- A small quadcopter lands on this leg, which hangs under the rotor at the end of a front arm.
- Datum: rotor axis, x outward along the arm, z 0 at the flat underside of the arm's cover; mm.
- The cover has a spigot, x 7.0 to 11.8, 5.8 wide, 1.5 deep, and a 1.6 mm hole at x 3.8, reached from above. The cover is 1 mm thick there.
- A soft foot cap goes on the lower end: top at z −29.3, centred at x 10.1, with a socket 3.3 × 4.7 and 2.2 deep. It stretches to grip. The ground is at z −32.5.
- Worst landing: 8 N at the ground, straight up or inward along the arm.
- Grass, dust, 0 to 40 °C.
- 200,000 a year.

The inward load decides the shape: 8 N × 32.5 mm = 260 N mm at the cover. A plain post would not reach the screw, and would have no heel inboard of it. So a gusset runs inward to x −2.5 and takes the screw at x 3.8. The leg then heels on the gusset's tip, 6.3 mm from the screw, which sees about 260 / 6.3 = 41 N. A 1.4 mm tapping screw reaches 4 mm into the ABS for that.

The leg is a hollow taper, about 7 × 9 mm at the top, moulded with its core from above. The same hollow receives the cover's spigot, which keeps the leg from turning. Just below the gusset the moment is 168 N mm on a modulus of about 42 mm³, or 4 MPa.

At the bottom a 3.6 × 5 mm spigot stretches the foot cap by 0.3 mm each way, so the cap needs no glue.

The part in CadQuery (millimetres):

```python
"""Leg. Here the cover's underside is at z = -1, so every z is 1 mm lower than in the brief."""

import math
import cadquery as cq

WALL = 1.1
THIN = 1.0
RIB_DRAFT = 0.6
SMALL = dict(pilot=1.15, depth=4.7, well=3.0)  # tapping screws
LEG_TOP, LEG_END, LEG_L, LEG_SCREW_X = (5.8, 13, 9.2), (7.5, 12.7, 6.8), 29.3, 3.8  # inner x, outer x, width
GUSSET, LEG_PANEL, LEG_BOSS = (-2.5, 11.5, 3.6), (3.2, 0.15), (20, 5.4, 0.7)  # tip's x, long, wide; long, proud; below the top, across, proud
FOOT_SPIGOT = (3.6, 5, 2.1)


def tan(degrees):
    return math.tan(math.radians(degrees))


def stud(at, d, z0, z1, draft=RIB_DRAFT):
    """A round boss or core pin, d across at z0, drafted toward z1."""
    h = abs(z1 - z0)
    return cq.Solid.makeCone(d / 2, d / 2 - h * tan(draft), h, cq.Vector(*at, z0), cq.Vector(0, 0, z1 - z0))


def rounded(points, z, radius):
    plan = cq.Face.makeFromWires(cq.Wire.makePolygon([cq.Vector(*p, z) for p in points], close=True))
    return plan.fillet2D(radius, plan.Vertices()).outerWire()


def rect(x0, x1, y0, y1):
    return [(x0, y0), (x1, y0), (x1, y1), (x0, y1)]


def leg_loft(inner, outer, side, radius, z0, z1):
    """A length of the leg's taper, set in from its inner face, outer face and sides."""
    wires = []
    for z in (z0, z1):
        x0, x1, w = (p + (q - p) * (-THIN - z) / LEG_L for p, q in zip(LEG_TOP, LEG_END))
        wires.append(rounded(rect(x0 + inner, x1 - outer, side - w / 2, w / 2 - side), z, radius))
    return cq.Solid.makeLoft(wires, True)


def leg_face():
    """On the leg's inner face at the middle of its boss, z outward."""
    slope = (LEG_END[0] - LEG_TOP[0]) / LEG_L
    return cq.Plane((LEG_TOP[0] + slope * LEG_BOSS[0], 0, -THIN - LEG_BOSS[0]), (0, 1, 0), (-1, 0, -slope))


top, end = -THIN, -THIN - LEG_L
tip, length, width = GUSSET

# gusset, which takes the screw
gusset_plan = (
    cq.Workplane("XY", origin=(0, 0, top))
    .polyline([(tip, 0.2 - width / 2), (LEG_END[0], -width / 2), (LEG_END[0], width / 2), (tip, width / 2 - 0.2)])
    .close()
    .extrude(-LEG_L)
)
gusset = (
    cq.Workplane("XZ")
    .polyline([(tip, top), (LEG_TOP[0] + 0.9, top - length), (LEG_TOP[0] + 0.9, top)])
    .close()
    .extrude(width, both=True)
    .intersect(gusset_plan)
)

foot = (
    cq.Workplane(cq.Plane(((LEG_END[0] + LEG_END[1]) / 2, 0, end), (1, 0, 0), (0, 0, -1)))
    .placeSketch(cq.Sketch().rect(FOOT_SPIGOT[0], FOOT_SPIGOT[1]).vertices().fillet(0.6))
    .extrude(FOOT_SPIGOT[2], taper=0.5)
)

leg = (
    gusset
    .union(leg_loft(0, 1.9, 0, 0.6, top, end))
    .union(leg_loft(1, 0, 0.45, 1.4, top, end))
    .union(leg_loft(2.2, 2.3, -LEG_PANEL[1], 0.1, top, top - LEG_PANEL[0]))
    .union(stud((0, 0), LEG_BOSS[1], -0.1, LEG_BOSS[2], 15).moved(leg_face().location))
    .cut(stud((0, 0), SMALL["well"], LEG_BOSS[2], 0, 15).moved(leg_face().location))
    .union(foot)
    .cut(leg_loft(WALL, WALL, 0.45 + WALL, 0.7, top, end + THIN))
    .cut(stud((LEG_SCREW_X, 0), SMALL["pilot"], top, top - SMALL["depth"]))
)

result = leg
```
